The top link of a drone's camera gimbal hangs on soft dampers, with the pan motor below and its control board above. Need: 150 a year.

Datum: pan axis, on the motor's mounting face; y rearward, z up.
- Motor: 34 mm across, reaching down to z = -14. It is screwed to a bonded metal ring: flange 29.2 x 1 mm, on top of a 21 mm key with four 4.6 mm wide tabs on a 24 mm circle, 2.5 mm thick in all.
- Board: 42 x 31 mm, underside at z = 11, 2.2 mm thread-forming screws at 35 x 23 mm.
- Dampers: at (±32, -8) and (±32, 30). Their 6 mm necks grip a 2 mm edge from z = 17.5.
- The link passes through a 51 x 43 mm opening, centred on the axis, from z = 9 to 10.5, and must sway in it.
- The turning arm has a 15 degree lug, 12 to 22.5 mm out, from z = -15.7 down to -19.2; at rest it points to +x. Stop it 165 degrees each way.

A hard landing pulls down with 32 N at the gimbal's centre of mass. With the camera facing forward that is midway between the four dampers; as the camera pans, it goes round the axis, 11 mm out. The motor gives 0.1 N m. Some spray; a sheet-metal lid at z = 27.5 covers the board.

One piece has to be motor seat, board box, damper frame and end stop. At 150 a year that is a job for laser-sintered PA12, which is light and needs no tool.

The body is 48 x 38 mm, so it can sway 1.5 mm sideways and 2.5 mm fore and aft in the opening. The raised panel on its front ends 4 mm below that. The motor sits in a 35.2 mm well from below. Above it is a 2.5 mm floor with a recess in the ring's own shape. The ring's metal reaches the motor, so the screws don't squeeze nylon.

The upper half is an open box with 1.6 mm walls, under the lid. The board goes in from above onto four posts.

A 2 mm rim, 75 x 49 mm, spreads out at the top to the dampers, which snap into 6 mm holes. Each takes about 8 N in a hard landing with the camera facing forward. With it panned about 150 degrees, the pull lies 20.5 mm forward of the dampers' middle and 5.6 mm to one side, and one front damper takes 8 x (1 + 20.5/19 + 5.6/32) = 18 N. That is 8 mm out from the 1.6 mm wall, and bends a 16 mm width of it with about 21 MPa; PA12 bears some 45.

The stop is a 15 degree peg under the body, on the -x side, 18.5 to 22.5 mm out. Peg and lug together fill 30 degrees, which leaves 165 each way. The motor's peak torque presses on it with about 5 N.

The model, in CadQuery:

```python
"""Yaw housing. z = 0 is the body's underside, 15 mm below the motor's mounting face."""

import math
import cadquery as cq

PILOT = {2.2: 1.7, 2.9: 2.3}  # for thread-forming screws in plastics
PRINT_PLAY = 0.4
GIMBAL_Z = 118
BOX_Z = 221
BOX_WALL = 1.5
DAMPER_X = 32
DAMPER_Y = (-8, 30)
DAMPER_H = 7
DAMPER_NECK = 6
EAR_T = 2
HOUSING_W, HOUSING_L, HOUSING_R, HOUSING_Z, HOUSING_WALL = 48, 38, 8, 197, 1.6
FACE_SIZE, FACE_Z, FACE_PROUD = (35, 16), 12, 1.8  # the raised panel in its front
CONTROL_SCREWS = (35, 23)
CONTROL_Z = 26
GM_D = 34
GM_H = 14
GM_BASE_PCD = 24
GM_WALL = 2.5  # metal under every motor screw
INSERT_FLANGE_T = 1
STATOR_RING_D = 29.2
STATOR_KEY_D = 21
INSERT_TAB_W = 4.6
YAW_RANGE = 160
OVERRUN = 5
YAW_FACE = 80
YAW_STOP_R = (18.5, 22.5)
YAW_STOP_H = 3.5
HOUSING_H = BOX_Z + BOX_WALL + DAMPER_H + EAR_T - HOUSING_Z
HOUSING_DECK = GIMBAL_Z + YAW_FACE + GM_H - HOUSING_Z
SIDES = (1, -1)


def grid(width, length, x=0, y=0):
    return [(x + i * width / 2, y + j * length / 2) for j in (-1, 1) for i in (-1, 1)]


DAMPER_HOLES = [(s * DAMPER_X, y) for s in SIDES for y in DAMPER_Y]


def level(z, y=0):
    return cq.Workplane("XY", origin=(0, y, z))


def rounded(width, length, radius):
    return cq.Sketch().rect(width, length).vertices().fillet(radius)


def bore(d, depth, z, points=((0, 0),)):
    """A flat-bottomed hole, down from z at each point."""
    return level(z).pushPoints(points).circle(d / 2).extrude(-depth)


def stator_key(z, play):
    key = level(z).circle((STATOR_KEY_D + play) / 2).extrude(GM_WALL)
    width = INSERT_TAB_W + play
    for angle in (45, -45):
        key = key.union(level(z).slot2D(GM_BASE_PCD + width, width, angle).extrude(GM_WALL))
    return (
        key.edges("|Z")
        .filter(lambda e: math.hypot(e.Center().x, e.Center().y) < STATOR_KEY_D / 2 + 1 and abs(e.Center().y) > 1)
        .fillet(2 - play / 2)
    )


def insert_seat(z, d):
    """The recess for the motor's bonded ring, up from the motor's face at z."""
    return stator_key(z, PRINT_PLAY).union(bore(d + PRINT_PLAY, INSERT_FLANGE_T, z + GM_WALL))


def yaw_stop(direction, inner):
    """The housing's peg, down from z = 0; with the arm's lug it fills the angle that the yaw leaves."""
    angle = 180 - YAW_RANGE - OVERRUN
    section = [(inner, 0), (YAW_STOP_R[1], 0), (YAW_STOP_R[1], -YAW_STOP_H), (inner, -YAW_STOP_H)]
    return (
        cq.Workplane("XZ")
        .polyline(section)
        .close()
        .revolve(angle, (0, 0, 0), (0, 1, 0))
        .rotate((0, 0, 0), (0, 0, 1), direction - angle / 2)
    )


body = (
    level(0)
    .placeSketch(rounded(HOUSING_W, HOUSING_L, HOUSING_R))
    .extrude(HOUSING_H)
    .faces("<Z")
    .edges()
    .fillet(1)
)
panel = (
    cq.Workplane("XZ", origin=(0, 3 - HOUSING_L / 2, FACE_Z))
    .placeSketch(rounded(*FACE_SIZE, 3))
    .extrude(3 + FACE_PROUD)
    .faces("<Y")
    .edges()
    .fillet(FACE_PROUD - 0.3)
)
ears = (
    level(HOUSING_H, sum(DAMPER_Y) / 2)
    .placeSketch(rounded(2 * DAMPER_X + 11, DAMPER_Y[1] - DAMPER_Y[0] + 11, 5))
    .extrude(-EAR_T)
)
cavity = (
    level(HOUSING_DECK + GM_WALL)
    .placeSketch(rounded(HOUSING_W - 2 * HOUSING_WALL, HOUSING_L - 2 * HOUSING_WALL, HOUSING_R - HOUSING_WALL))
    .extrude(HOUSING_H)
)
posts = level(HOUSING_DECK).pushPoints(grid(*CONTROL_SCREWS)).circle(2.8).extrude(CONTROL_Z - HOUSING_DECK)

housing = (
    body.union(panel)
    .union(ears)
    .cut(cavity)
    .union(posts)
    .cut(bore(PILOT[2.2], 7, CONTROL_Z, grid(*CONTROL_SCREWS)))
    .cut(bore(GM_D + 1.2, HOUSING_DECK, HOUSING_DECK))
    .cut(insert_seat(HOUSING_DECK, STATOR_RING_D))
    .cut(bore(DAMPER_NECK, EAR_T, HOUSING_H, DAMPER_HOLES))
    .union(yaw_stop(180, YAW_STOP_R[0]))
)

result = housing
```
